Below a hot resistor case, an earthed housing for the cable connections is riveted to a back plate whose face is 26 mm from the wall, and must stand a 100 N cable tug; 2,000 a year. From the wall, centreline and unit's lower end, in mm: 4 mm rivets at x ±41, heights 36 and 70; M3 terminal-block screws at x 17 and −20, heights 47 and 57, where the plate has 7 mm holes to clear their nuts; an M4 earth screw at x −4, height 18; glands on the left, M20 at 69 out, height 27, and M16 at 39 out, height 16; 8 mm grommets overhead at x 6.5 and 27.5, 45 out, and x −20, 72 out. A separate 1 mm lid closes front and underside, its outer face 100 out, on M4 screws at x ±44, height 52; the case's floor, 0.8 thick from height 82, has a 104 wide notch open to the rear and ending 86 out.

One blank of 1 mm galvanised steel folds into back, sides and roof, leaving the two faces that the lid closes. Turret punching places the many holes without a dedicated tool.

The tug decides the upper edge. A box held only by its back would bend the thin plate behind it. So each side rises through the notch and folds outward as an 8 mm runner over the case floor. The floor then lies between runner and box side with 1 mm of play each way, and stops the box after about 1° of swing, up or down.

At the front, each side turns in as a 19 mm tab with a 6 mm hole for an M4 rivet nut, set back so that the nut's 0.5 mm rim fits behind the lid. Back and sides start 1.5 mm up, so the lid's floor passes beneath. Holes of 4.2 mm take clinch nuts for the blocks, and 4 mm reliefs free the bends.

The model, in FreeCAD:

```python
"""Terminal box. Back, sides and roof; each side has a tab for a lid screw and a runner.
The case's floor passes over the sides and under the runners, so it takes cable pull both ways."""

import math

import FreeCAD as App
import Part
from FreeCAD import Vector

HEIGHT = 570
T, BEND_R = 0.8, 1  # the case's sheet; inside radius of the bends
CASE_H = 488
CLEAR = {3: 3.4, 4: 4.5, 5: 5.5}  # clearance holes, ISO 273
RIVET_HOLE = 4.1
RIVET_NUT = {4: {"hole": 6, "rim": 0.5}}
HAT_D = 26
BOX_T, BOX_RELIEF, BOX_GAP = 1, 4, 1
BOX_W, BOX_H, BOX_FRONT = 102, HEIGHT - CASE_H - BOX_GAP, -100
BOX_RIM = BOX_T + BOX_GAP / 2  # the lid's floor passes under the back and sides
ROOF_W = BOX_W - 2 * BOX_T - BOX_GAP
RUNNER_W, RUNNER_FRONT, RUNNER_REAR = 8, -85, -60  # flanges that lie over the case's floor
RUNNER_TOP = BOX_H + T + 2 * BOX_GAP + BOX_T
BOX_BACK, LID_TAB_Y = -HAT_D - BOX_T, BOX_FRONT + BOX_T + RIVET_NUT[4]["rim"]
LID_TAB_W, LID_TAB_Z = 19, (32, 72)
LID_SCREWS = [(s * 44, 52) for s in (-1, 1)]
GLANDS = {20: (-69, 27), 16: (-39, 16)}  # y, z of the holes for EN 62444 glands; the M16 takes a brass lock nut, 19 AF
GLAND_PLAY = 0.4
BOX_RIVETS = [(s * 41, z) for s in (-1, 1) for z in (36, 70)]
EARTH = (-4, 18)
GROMMET_HOLE = 8
BLOCK_Z = 52
BLOCK_SCREW_PITCH = 10
POWER = {"x": 17, "pitch": 21, "floor": 14, "bore_z": 4}  # for 1.5 to 10 mm2
SIGNAL = {"x": -20}  # for 0.75 to 2.5 mm2
CLINCH = {"hole": 4.2}  # M3 nuts in the box's back
SWITCH_ENTRY = (SIGNAL["x"], -72)  # where its leads pass the box's roof
SIDES = (-1, 1)
BLOCK_SCREWS = [(b["x"], BLOCK_Z + s * BLOCK_SCREW_PITCH / 2) for b in (POWER, SIGNAL) for s in SIDES]
POLES = [(POWER["x"] + s * POWER["pitch"] / 2, BOX_BACK - POWER["floor"] - POWER["bore_z"]) for s in SIDES]
ROOF_HOLES = [*POLES, SWITCH_ENTRY]


def rounded(points, radius):
    """Edges of a line through the points, with its square corners rounded."""
    edges, start = [], points[0]
    for before, corner, after in zip(points, points[1:], points[2:]):
        u, v = (before - corner).normalize(), (after - corner).normalize()
        a, b = corner + u * radius, corner + v * radius
        middle = corner + (u + v) * (radius * (1 - math.sqrt(0.5)))
        edges += [Part.LineSegment(start, a).toShape(), Part.Arc(a, middle, b).toShape()]
        start = b
    return edges + [Part.LineSegment(start, points[-1]).toShape()]


def folded(*corners, normal, radius, t=T):
    """Section of a bent sheet: one face runs through the corners, and the metal lies to its left.
    All bends are square and turn left, seen against the normal."""
    left = [normal.cross((b - a).normalize()) * t for a, b in zip(corners, corners[1:])]
    inner = [corners[0] + left[0]]
    inner += [p + a + b for p, a, b in zip(corners[1:-1], left, left[1:])]
    inner += [corners[-1] + left[-1]]
    inner.reverse()
    edges = rounded(corners, radius)
    edges.append(Part.LineSegment(corners[-1], inner[0]).toShape())
    edges += rounded(inner, radius - t)
    edges.append(Part.LineSegment(inner[-1], corners[0]).toShape())
    return Part.Face(Part.Wire(edges))


w, t, outer = BOX_W / 2, BOX_T, BEND_R + BOX_T
roof_front = BOX_FRONT + BOX_RELIEF
X, Y, Z = Vector(1, 0, 0), Vector(0, 1, 0), Vector(0, 0, 1)

runner = folded(Vector(w + RUNNER_W, RUNNER_REAR, RUNNER_TOP), Vector(w - t, RUNNER_REAR, RUNNER_TOP),
                Vector(w - t, RUNNER_REAR, BOX_H), normal=-Y, radius=outer, t=t)
runner = runner.extrude(Y * (RUNNER_FRONT - RUNNER_REAR))

wall = [(w - LID_TAB_W, LID_TAB_Y), (w, LID_TAB_Y), (w, -HAT_D), (-w, -HAT_D), (-w, LID_TAB_Y),
        (LID_TAB_W - w, LID_TAB_Y)]
box = folded(*[Vector(x, y, BOX_RIM) for x, y in wall], normal=Z, radius=outer, t=t)
box = box.extrude(Z * (BOX_H - BOX_RIM))
box = box.fuse([runner, runner.mirror(Vector(0, 0, 0), X)]).removeSplitter()

# bend reliefs
box = box.cut([
    Part.makeBox(BOX_W, 2 * BOX_RELIEF, BOX_H, Vector(-w, BOX_FRONT - BOX_RELIEF, LID_TAB_Z[0] - BOX_H)),
    Part.makeBox(BOX_W, 2 * BOX_RELIEF, BOX_H, Vector(-w, BOX_FRONT - BOX_RELIEF, LID_TAB_Z[1])),
    Part.makeBox(BOX_W, 2 * BOX_RELIEF, 2 * BOX_RELIEF, Vector(-w, -HAT_D - BOX_RELIEF, BOX_H - BOX_RELIEF)),
])

roof_x = w - BOX_RELIEF
roof = folded(Vector(-roof_x, -HAT_D, BOX_RIM), Vector(-roof_x, -HAT_D, BOX_H), Vector(-roof_x, roof_front, BOX_H),
              normal=X, radius=outer, t=t)
roof = roof.extrude(X * (2 * roof_x))
roof_sheet = Part.makeBox(ROOF_W, -roof_front - HAT_D - BOX_RELIEF, t, Vector(-ROOF_W / 2, roof_front, BOX_H - t))
box = box.fuse([roof, roof_sheet]).removeSplitter()

holes = [Part.makeCylinder((size + GLAND_PLAY) / 2, t, Vector(-w, y, z), X) for size, (y, z) in GLANDS.items()]
holes += [Part.makeCylinder(GROMMET_HOLE / 2, t, Vector(x, y, BOX_H - t)) for x, y in ROOF_HOLES]
holes += [Part.makeCylinder(RIVET_NUT[4]["hole"] / 2, t, Vector(x, LID_TAB_Y, z), Y) for x, z in LID_SCREWS]
for places, d in (BLOCK_SCREWS, CLINCH["hole"]), (BOX_RIVETS, RIVET_HOLE), ([EARTH], CLEAR[4]):
    holes += [Part.makeCylinder(d / 2, t, Vector(x, BOX_BACK, z), Y) for x, z in places]

result = box.cut(holes).removeSplitter()
Part.show(result)
```
